Control housing on a mower's lid: keys, lamps and the emergency stop. Datum: middle of its seat on the lid; x forward, z square to the seat.

- It stands in a 152 x 100 mm opening. A 2.5 mm sponge frame seals it, best squeezed by a third. The lid has 4.4 mm holes at (±63, ±36).
- Stop button at (23, 0): 52 mm across, 8 mm stem, 2.5 mm travel, foot at z = 31.5 when up, with a 16 mm return spring and a 1.5 mm ring seal on the stem. A 14 mm washer, screwed to the stem's end at z = 4, keeps the button from coming out; the screw's head dips into a 12 mm hole in the lid. Its magnets, 16 mm fore and aft, must stay over their sensors.
- Board: 112 x 82 mm, top at z = 24.1, holes at (-28, ±10) and (50, ±28), and a 16 mm window at (23, 0) for the stem and its guide.
- 18 mm keys of soft silicone, pressed into 17.4 mm holes, at (-43 and -13, ±28); 3 mm lamps at (-45, 0) and (-18, 0); 2 mm rain pins at (62, ±3.5). A flat film covers the top and the keys; button, lamps and rain pins pass through it.
- A flat hand hits the button at its rim.
- Sun, water jets. 10,000 a year.

It sits in full sun, so I mould it in ASA with 2.5 mm walls. Four screw bosses reach down to the lid while the wall ends 1.7 mm above it. The bosses set the sponge's squeeze at 32%, however hard the screws are driven.

The button sits in a round well with its floor at z = 29. That floor is its stop, and the button's skirt lands near the well's wall, where the floor bends least. A long tube guides the stem over 27 mm. Pushed at the rim, 26 mm off centre, it would jam only above a friction of 27/(2 × 26) = 0.52, and a greased stem stays far below. The ring seal sits at the tube's lower end.

Two ribs in the well form a fork that stops the button turning, so its magnets stay over their sensors. A 2.4 mm hole drains the well to the side. The board is screwed from below to four short bosses under the roof.

CAD program (CadQuery, mm):

```python
"""Keypad pod."""

import math
import cadquery as cq

THIN = 2.5
BOSS_D = 8
PILOT = 3.1
SMALL_BOSS_D = 6.4
SMALL_PILOT = 2.3
GLUE_GAP = 0.1
POD_PLAN = ((-74, 48, 14), (74, 48, 14))
BOARD_T = 1.6
POD_H = 35.5
POD_SEAT = 1.7
STOP_AT = 23
STOP_D = 52
STOP_FLOOR, STOP_STEM, STEM_END, STEM_SEAL, STOP_MAGNET, DRAIN_AT = 29, 8, 4, 8.5, 16, (41, 30.3)  # the greased stem is guided over 27, so a push at the rim doesn't lock it
KEY_X, KEY_PITCH, KEY_Y, KEY_D, LAMPS, RAIN_AT = -28, 30, 28, 18, ((-45, 0), (-18, 0)), (62, 3.5)
POD_SCREWS = ((-63, 36), (63, 36))
KEYPAD_HOLES = ((-28, 10), (50, 28))
KEYPAD_Z = 22.5


def tan(degrees):
    return math.tan(math.radians(degrees))


def pairs(*places):
    """Each place and its twin on the right side."""
    return [(x, side * y) for x, y in places for side in (1, -1)]


def outline(inset=0.0):
    """The pod's plan with its corners rounded, moved inward by inset."""
    x, y, r = POD_PLAN[1]
    return cq.Sketch().rect(2 * (x - inset), 2 * (y - inset)).vertices().fillet(r - inset)


def turned(*profile):
    """A solid of revolution about z through (radius, height)."""
    return cq.Workplane("XZ").polyline(profile).close().revolve(360, (0, 0), (0, 1))


def peg(d, z0, z1, at=(0, 0), draft=0.6):
    """A round boss or core pin, d across at z0, that narrows toward z1."""
    return turned((0, z0), (d / 2, z0), (d / 2 - abs(z1 - z0) * tan(draft), z1), (0, z1)).translate((*at, 0))


def boss(d, tip, root, at=(0, 0), draft=0.6):
    """A boss that is d across at its tip and grows toward its root."""
    return peg(d, tip, root, at, -draft)


def bore(d, mouth, end, at=(0, 0), lead=0.4, draft=0.0):
    """A hole with a lead-in at its mouth."""
    way = math.copysign(lead, end - mouth)
    return turned(
        (0, mouth - way),
        (d / 2 + 2 * lead, mouth - way),
        (d / 2, mouth + way),
        (d / 2 - abs(end - mouth) * tan(draft), end),
        (0, end),
    ).translate((*at, 0))


def screw_hole(d, mouth, end, at=(0, 0)):
    """The cored hole of a tapping screw, d across half-way down the thread."""
    return bore(d + 0.1, mouth, end, at, draft=0.55)


def rib(length, width, z0, z1, at, draft=0.55):
    """A rib centred on a place, length by width at its root z0."""
    narrowing = 2 * abs(z1 - z0) * tan(draft)
    return (
        cq.Workplane("XY", origin=(*at, z0))
        .rect(length, width)
        .workplane(offset=z1 - z0)
        .rect(length - narrowing, width - narrowing)
        .loft(ruled=True)
    )


KEYS = pairs((KEY_X - KEY_PITCH / 2, KEY_Y), (KEY_X + KEY_PITCH / 2, KEY_Y))


def pod_skin(inset=0.0):
    height = POD_H - POD_SEAT
    foot = outline(inset - 0.8)
    top = outline(inset - 0.8 + height * tan(1.5))
    return (
        cq.Workplane("XY", origin=(0, 0, POD_SEAT - inset))
        .placeSketch(foot, top.moved(cq.Location(cq.Vector(0, 0, height))))
        .loft(ruled=True)
        .faces(">Z")
        .edges()
        .fillet(3 - inset * 0.9)
    )


def pod_well(out=0.0):
    return peg(STOP_D + 2 + 2 * out, POD_H + 1, STOP_FLOOR - out, (STOP_AT, 0), 1)


def pod_drain():
    return (
        boss(2.4, 17, 90, draft=0.55)
        .rotate((0, 0, 0), (1, 0, 0), -90)
        .translate((DRAIN_AT[0], 0, DRAIN_AT[1]))
    )


def make_pod():
    roof, at_stop = POD_H - THIN, (STOP_AT, 0)
    pod = pod_skin().cut(pod_skin(THIN).cut(pod_well(THIN))).cut(pod_well())
    for at in pairs(*POD_SCREWS):
        pod = pod.union(boss(BOSS_D, 0, roof + 1, at))
    for at in pairs(*KEYPAD_HOLES):
        pod = pod.union(boss(SMALL_BOSS_D, KEYPAD_Z + BOARD_T, roof + 1, at))
    pod = pod.union(boss(STOP_STEM + 5.4, STEM_END, STOP_FLOOR - 1, at_stop))
    pod = pod.union(boss(STOP_STEM + 4.2, POD_H, STOP_FLOOR - 1, at_stop))

    # The fork that keeps the button's magnets over their sensors, and the well's drain
    for at in pairs((STOP_AT + STOP_MAGNET, 6.2)):
        pod = pod.union(rib(8, 2.2, STOP_FLOOR - 1, POD_H - 1, at))
    y0, y1 = 18, POD_PLAN[0][1] - 1
    drain_rib = rib(5.6, y1 - y0, roof + 1, DRAIN_AT[1] - 2.9, (DRAIN_AT[0], (y0 + y1) / 2))
    pod = pod.union(drain_rib.cut(pod_well(THIN / 2))).cut(pod_drain())

    for at in pairs(*POD_SCREWS):
        pod = pod.cut(screw_hole(PILOT, 0, roof - 1.5, at))
    for at in pairs(*KEYPAD_HOLES):
        pod = pod.cut(screw_hole(SMALL_PILOT, KEYPAD_Z + BOARD_T, roof + 0.1, at))
    pod = pod.cut(bore(STOP_STEM + 0.9, POD_H, STEM_SEAL - 1, at_stop, 0.3, 0.6))
    pod = pod.cut(bore(STOP_STEM + 2.5, STEM_END, STEM_SEAL, at_stop, 0.3))
    for d, places in ((KEY_D - 0.6, KEYS), (3 + GLUE_GAP, LAMPS), (2 + GLUE_GAP, pairs(RAIN_AT))):
        pod = pod.cut(
            cq.Workplane("XY", origin=(0, 0, roof - 1)).pushPoints(places).circle(d / 2).extrude(THIN + 2)
        )
    return pod


result = make_pod()
```
